Design the toothed drum that turns round a robot arm's elbow motor and pulls the elbow's belt. Distances are along the motor's axis from the belt's middle plane, outboard positive.
- Belt: HTD 5M, 9 wide, 1:1 to a pulley of 49 teeth. It pulls 162 N in normal work and 308 N at peak.
- The drum runs on a bearing, 60 × 78 × 10, at +6.3 to +16.3. The bearing sits on a fixed neck, which is 65 across inboard of it, and grows from a plate whose face is at -6.7.
- The gear's output disc plugs in from outboard, and is bonded there with epoxy. It is 77.7 across from +16.3 to +48.3, with six keys, 6 wide, that reach radius 40.8 from +35.3 on. It brings 12 N m at peak.
- Covers leave a round opening of 89.
- Quantity: 100 a year.

Forty-nine teeth of 5 mm pitch have a root diameter of 72.5, so a bearing of 78 can't lie under them. The drum therefore has its teeth at the inboard end and the bearing beside them. Under the teeth it is bored to 66, which clears the neck by 0.5 mm all round and leaves a 3.3 mm wall.

It is sintered in PA12, standing on its axis so that all teeth come out alike. The bearing's seat is then bored to 77.9, for 0.1 mm of interference; a floor inboard and the plugged-in disc outboard hold the outer ring.

A flange of 80.6 guides the belt inboard, and the shoulder of the drum does so outboard. The drum is 84 across with a 3 mm wall, and 86 at its outer band. Six keyways, 6.3 wide, take the disc's keys: 12 N m puts 12 / 0.04 / 6 = 50 N on each.

The model, in CadQuery:

```python
"""Drive pulley. The toothed drum that turns round the elbow motor. Its axis is z, outboard up, and the belt's middle plane lies at z = 94.7."""

import math
import cadquery as cq

PLAY = 0.3
LEAD_IN = 0.5
LARGE_PRESS = 0.1  # of outer rings from 42 up; warm nylon grows away from them, so they are also bonded with wicking retaining compound
DRUM_BEARING = (60, 78, 10)
# HTD 5M, for the elbow: land from the pitch line; radius and depth of a pulley's groove
PITCH, WIDTH, LAND, GROOVE, DEPTH = 5, 9, 0.572, 1.7, 2.16
ELBOW_TEETH = 49
ELBOW_BELT = 94.7
TAIL_FRONT = 88
DRUM_SEAT = 101
DISC_D = 86
BAND_BACK = 128
BAND_FRONT = 143


def turned(profile):
    """Revolves (radius, height) corners about the z axis."""
    return cq.Workplane("XZ").polyline(profile).close().revolve(360, (0, 0, 0), (0, 1, 0))


def toothed_rim():
    """The teeth of a pulley, a millimetre wider than its belt."""
    rim = cq.Workplane("XY", origin=(0, 0, rim_back)).circle(tip).extrude(WIDTH + 1)
    grooves = (
        cq.Workplane("XY", origin=(0, 0, rim_back))
        .polarArray(tip - DEPTH + GROOVE, 0, 360, ELBOW_TEETH)
        .circle(GROOVE)
        .extrude(WIDTH + 1)
    )
    return rim.cut(grooves)


def drum_keys(play):
    low, high = inside - 1, inside + 1.8 + play
    back = BAND_BACK + 2 - play
    return (
        cq.Workplane("XY", origin=(0, 0, back))
        .polarArray((low + high) / 2, 30, 360, 6)
        .rect(high - low, 2 * (3 + play))
        .extrude(BAND_FRONT - back)
    )


r, teeth, inside = DISC_D / 2, ELBOW_BELT + (WIDTH + 1) / 2, DRUM_BEARING[1] / 2
rim_back = ELBOW_BELT - (WIDTH + 1) / 2
pitch_radius = ELBOW_TEETH * PITCH / (2 * math.pi)
tip = pitch_radius - LAND
housing = (DRUM_BEARING[1] - LARGE_PRESS) / 2  # the nylon seat round the bearing
seat_top = DRUM_SEAT + DRUM_BEARING[2]

drum = turned([
    (0, teeth),
    (r - 2, teeth),
    (r - 1, teeth + 1),
    (r - 1, BAND_BACK),
    (r, BAND_BACK + 1),
    (r, BAND_FRONT - 0.8),
    (r - 0.8, BAND_FRONT),
    (0, BAND_FRONT),
])
flange = cq.Workplane("XY", origin=(0, 0, rim_back - 1)).circle(pitch_radius + 1.3).extrude(1)

# the stepped bore, with a lead-in at its mouth
bore = turned([
    (0, TAIL_FRONT),
    (66 / 2, TAIL_FRONT),
    (66 / 2, DRUM_SEAT - 0.5),
    (73 / 2, DRUM_SEAT - 0.5),
    (73 / 2, DRUM_SEAT),
    (housing, DRUM_SEAT),
    (housing, seat_top),
    (inside, seat_top),
    (inside, BAND_FRONT - LEAD_IN),
    (inside + LEAD_IN, BAND_FRONT),
    (0, BAND_FRONT),
])

result = drum.union(toothed_rim()).union(flange).cut(bore).cut(drum_keys(PLAY / 2))
```
